If a table of our soldering robot overruns, a polyurethane buffer at either end of its travel must stop it. This part holds the buffer.

It stands on a flat pad of the table's bed, 14 mm wide, with a shoulder 1.5 mm high along one edge. The buffer is 12 mm in diameter with an M4 stud 4 mm long. Its axis lies 15 mm above the pad and 6 mm from the shoulder. Below are 5 mm of bed with a clearance hole, then an M4 thread in the deck, 9 mm behind the buffer's seat. Room: 22 mm behind the seat, 21.5 mm above the pad.

A loaded table, 13 kg at 0.6 m/s, squeezes the buffer an estimated 6.6 mm. The push peaks near 13 x 0.6² / 0.0066 = 710 N, 16.5 mm above the pad, to be tested. Flux fumes; 1,200 a year.

The push arrives 16.5 mm above the pad and tries to tip the block over its rear edge. A length of 20 mm puts that edge 11 mm behind the screw, which then holds 710 x 16.5 / 11 = 1,070 N. One M4 screw can do that, at 1,070 / 8.8 = 120 MPa.

A single screw would let the block turn. Its side therefore lies against the pad's shoulder, and the 12 mm width brings screw and buffer into line, 6 mm from it.

The screw's head sits in a deep 8 mm counterbore, with 7 mm of metal beneath. A standard 16 mm screw then passes 7 mm of block and 5 mm of bed and has 4 mm left for the deck. Between counterbore and end face 5 mm remain for the buffer's 4 mm stud.

The block is milled from 6061-T6 bar, tapped in a jig, tumbled and anodised.

The part in build123d (millimetres):

```python
"""Buffer block. It lies against the pad's shoulder, and holds a buffer end on to the table's travel"""

from build123d import *

CLEARANCE = {2: 2.4, 3: 3.4, 4: 4.5, 5: 5.5, 6: 6.6, 8: 9}
COUNTERBORE = {3: 6, 4: 8, 5: 10, 6: 11}
BUFFER_BLOCK, BUFFER_Z, BUFFER_SCREW_AT = (12, 20, 20), 15, (-9, 7)
TURNS = {"+Z": Rot(0, 0, 0), "-Z": Rot(180, 0, 0), "-Y": Rot(90, 0, 0), "+Y": Rot(-90, 0, 0), "+X": Rot(0, 90, 0), "-X": Rot(0, -90, 0)}


def spot(way, level, point):
    """A place on the face that looks along way; point gives the other two coordinates in the order x, y, z."""
    at = list(point)
    at.insert("XYZ".index(way[1]), level)
    return Pos(*at) * TURNS[way]


def pair(half, middle=0):
    return (middle - half, middle + half)


def within(frames, places):
    return [frame * place for frame in frames for place in places]


BUFFER_SEAT, BUFFER_SCREW = spot("+Y", 0, (0, BUFFER_Z)), Pos(0, *BUFFER_SCREW_AT)
BELOW = (Align.CENTER, Align.CENTER, Align.MAX)
CUT = Mode.SUBTRACT


def patch(us, vs, radius=0, mode=Mode.ADD):
    """A rectangle of the sketch between two values each way."""
    size = abs(us[1] - us[0]), abs(vs[1] - vs[0])
    with Locations((sum(us) / 2, sum(vs) / 2)):
        if radius:
            RectangleRounded(*size, radius, mode=mode)
        else:
            Rectangle(*size, mode=mode)


def drill(places, d, depth, start=0):
    """Holes down from each place, beginning start below it. Through threads are drawn so, at their major diameter."""
    with Locations(*within(places, [Pos(0, 0, -start)])):
        Cylinder(d / 2, depth, align=BELOW, mode=CUT)


def clear(places, thread, depth):
    drill(places, CLEARANCE[thread], depth)


def counterbore(places, thread, depth, sink):
    clear(places, thread, depth)
    drill(places, COUNTERBORE[thread], sink, -sink)


width, length, height = BUFFER_BLOCK
with BuildPart() as part:
    with BuildSketch():
        patch(pair(width / 2), (-length, 0))
    extrude(amount=height)
    counterbore([BUFFER_SCREW], 4, height, height)
    drill([BUFFER_SEAT], 4, -BUFFER_SCREW_AT[0])

result = part.part
```
